- Second-stage wheel of a small servo. It must also raise the next pinion past a fixed obstacle.
- Heights in mm from the wheel's underside.
- Driven at about 4.6 to 1 by a steel pinion: module 0.3, 11 teeth, shift 0.4, 9.3 centres, full teeth from -0.5 to 1.9.
- Fixed hood on the wheel's own axis: 7.0 across up to 1.35, then 4.7 up to 3.35.
- Carried pinion: module 0.4, 10 teeth, shift 0.4, root 3.32, turned down to 4.4 across from 3.4 to a shoulder at 6.25. It runs on the axle pin; the wheel doesn't touch the pin.
- On the driver's axis, a 7.6 pinion turns from 1.95 upward, and a 15.1 wheel from 6.75.
- Torque 0.19 N m at stall; greased.
- 50,000 per year.

The obstacle gives this wheel its shape: a toothed disc with a tall hub, hollow from below like a cap. The hollow is 7.6 across and 3.65 deep, which clears the hood by 0.3 all round and above. The hub is 10.0 outside, so its wall is 1.2, and it passes the neighbouring pinion with about 0.5 to spare.

Above the hollow, 2.6 mm of hub remains to grip the carried pinion. It is drilled to 3.6 and broached to the pinion's turned-down teeth, 0.03 tight.

The wheel has 51 teeth with a shift of -0.4, which cancels the driver's and keeps 9.3 centres. At a pitch radius of 7.65 they carry 25 N. On a 1.6 face that gives about 130 MPa at the root before the negative shift thins it, well within C360 brass. Brass also turns and hollows quickly and needs no heat treatment.

The model, in build123d:

```python
"""Second wheel. Its hollow hub covers the hood and lifts the pinion to the third wheel."""

import math
from typing import NamedTuple
from build123d import *

UP = (Align.CENTER, Align.CENTER, Align.MIN)


class Gear(NamedTuple):
    module: float
    teeth: int
    shift: float
    thinned: float  # taken off the tooth's thickness, for backlash
    topped: float = 0.0  # taken off the outside diameter, to keep a land on the tips or room round them

    @property
    def tip_d(self):
        return self.module * (self.teeth + 2 + 2 * self.shift) - self.topped

    @property
    def root_d(self):
        return self.module * (self.teeth - 2.5 + 2 * self.shift)


SECOND_WHEEL = Gear(0.3, 51, -0.4, 0.02)
SECOND_PINION = Gear(0.4, 10, 0.4, 0.015, 0.02)
PRESSURE_ANGLE = 20
SECOND_Z, SECOND_B = 25.95, 1.6
HUB_TOP = 32.2
PRESS = 0.03
LEAD_IN = 0.3
HOOD_TOP = 29.3
HUB_D, HUB_ROOM_D = 10.0, 7.6
SECOND_SPIGOT_D = 4.4
SECOND_HOLE_D = 3.6
HUB_H, HUB_ROOM_H = HUB_TOP - SECOND_Z, HOOD_TOP + LEAD_IN - SECOND_Z


def tooth_outline(gear, tighter=0.0):
    """Involute teeth, one of them centred on +x."""
    pressure = math.radians(PRESSURE_ANGLE)
    base_r = gear.module * gear.teeth / 2 * math.cos(pressure)
    root_r, tip_r = gear.root_d / 2, gear.tip_d / 2
    thickness = gear.module * (math.pi / 2 + 2 * gear.shift * math.tan(pressure)) - gear.thinned - tighter
    involute = lambda angle: math.tan(angle) - angle
    half = lambda r: thickness / (gear.module * gear.teeth) + involute(pressure) - involute(math.acos(min(base_r / r, 1)))
    polar = lambda r, angle: (r * math.cos(angle), r * math.sin(angle))
    foot_r, pitch = root_r + gear.module / 4, 2 * math.pi / gear.teeth
    start_r = max(base_r, foot_r)
    flank = (start_r, (start_r + tip_r) / 2, tip_r)
    with BuildLine() as tooth:
        for side in (-1, 1):
            ThreePointArc(*(polar(r, side * half(r)) for r in flank))
            if start_r > foot_r:
                Line(*(polar(r, side * half(r)) for r in (foot_r, start_r)))
        ThreePointArc(*(polar(tip_r, k * half(tip_r)) for k in (-1, 0, 1)))
        ThreePointArc(polar(foot_r, half(foot_r)), polar(root_r, pitch / 2), polar(foot_r, pitch - half(foot_r)))
    with BuildSketch() as outline:
        make_face([edge.rotate(Axis.Z, 360 * k / gear.teeth) for k in range(gear.teeth) for edge in tooth.edges()])
    return outline.sketch


def serrated_hole(pinion, spigot_d, hole_d):
    """A drilled hole, broached to grip the topped teeth of a pinion on their tips and flanks."""
    with BuildSketch() as hole:
        Circle((spigot_d - PRESS) / 2)
        add(tooth_outline(pinion, PRESS), mode=Mode.INTERSECT)
        Circle(hole_d / 2)
    return hole.sketch


with BuildPart() as gear:
    extrude(tooth_outline(SECOND_WHEEL), amount=SECOND_B)
    Cylinder(HUB_D / 2, HUB_H, align=UP)
    chamfer(gear.faces().sort_by(Axis.Z)[-1].edges(), LEAD_IN)
    Cylinder(HUB_ROOM_D / 2, HUB_ROOM_H, align=UP, mode=Mode.SUBTRACT)
    extrude(serrated_hole(SECOND_PINION, SECOND_SPIGOT_D, SECOND_HOLE_D), amount=HUB_H, mode=Mode.SUBTRACT)

result = gear.part
```
